- Bottom plate of an exchangeable terminal crimping tool. It holds the tool on a bench press and passes the crimping force to the bed.
- Datum: crimp centre x = 0, front of the anvils y = 0 (rearward positive).
- Press bed: clamps a plate of 92.5 × 82 × 6 mm, lying at x −67 to 25.5 and y −11 to 71. The whole underside rests on the bed.
- Cast-iron frame: its sole covers x −62.5 to 25.5, y 0 to 60, apart from an anvil pocket at x ±14.5, y 0 to 7. Its foot is at least 15.5 mm high and can be drilled from below. It must return to the same place after removal.
- Anvils: stand on the plate in that pocket. The rear one, 29 × 3 mm, brings 15 kN if the press is set too low.
- The same fault tips the frame rearward with 15 kN × 5.5 mm = 83 N·m.
- Dry bench; 1,000 a year.

The bed fixes the outline and thickness, so the choices left are the steel and how the frame is held.

Under the rear anvil the pressure is 15,000 / (29 × 3) = 170 MPa. C45 yields at about 340 MPa, so it needs no hardening. The plate is milled from bar and blackened. Both faces are ground, because any wedge between them would tilt the anvils and the frame.

Two M6 screws come up from below. Their heads are countersunk: a cap head is 6 mm high and would use up the whole plate, while the cone leaves 2.4 mm of straight hole. The front screw sits 46 mm ahead of the frame's rear edge, so tipping loads it with about 83,000 / 46 = 1.8 kN, which an M6 carries.

The screw holes have 0.6 mm of clearance and cannot locate the frame. Two reamed 6 mm dowel holes do that. They lie 63 mm apart, so that little play turns into little angle.

CAD program (OpenSCAD, mm):

```openscad
// Base plate.

$fn = 96;

CLEAR_M6 = 6.6;
EDGE = 0.5;
eps = 0.01;

BASE_X = [-67, 25.5];
BASE_Y = [-11, 71];
BASE_T = 6;
BASE_SCREWS = [[-42, 14], [10, 52]];
BASE_DOWELS = [[-50, 52], [10, 32]];
SCREW_COUNTERSINK = 13.8;
DOWEL_D = 6;


module block(x, y, z) {
    translate([x[0], y[0], z[0]])
        cube([x[1] - x[0], y[1] - y[0], z[1] - z[0]]);
}

module rod(d, z0, z1) {
    translate([0, 0, z0])
        cylinder(d = d, h = z1 - z0);
}

// A 90 degree countersink that opens downwards at z = 0
module countersink(d) {
    translate([0, 0, -eps])
        cylinder(r1 = d / 2 + eps, r2 = 0, h = d / 2 + eps);
}

// The plate, with its upper outer edges chamfered
module plate() {
    hull() {
        block(BASE_X, BASE_Y, [-BASE_T, -EDGE]);
        block(BASE_X + [EDGE, -EDGE], BASE_Y + [EDGE, -EDGE], [-BASE_T, 0]);
    }
}

module base() {
    difference() {
        plate();

        // screws, countersunk from below
        for (p = BASE_SCREWS)
            translate([p[0], p[1], -BASE_T]) {
                rod(CLEAR_M6, -EDGE, BASE_T + EDGE);
                countersink(SCREW_COUNTERSINK);
            }

        // dowels, ream through
        for (p = BASE_DOWELS)
            translate([p[0], p[1], -BASE_T])
                rod(DOWEL_D, -EDGE, BASE_T + EDGE);
    }
}

base();
```
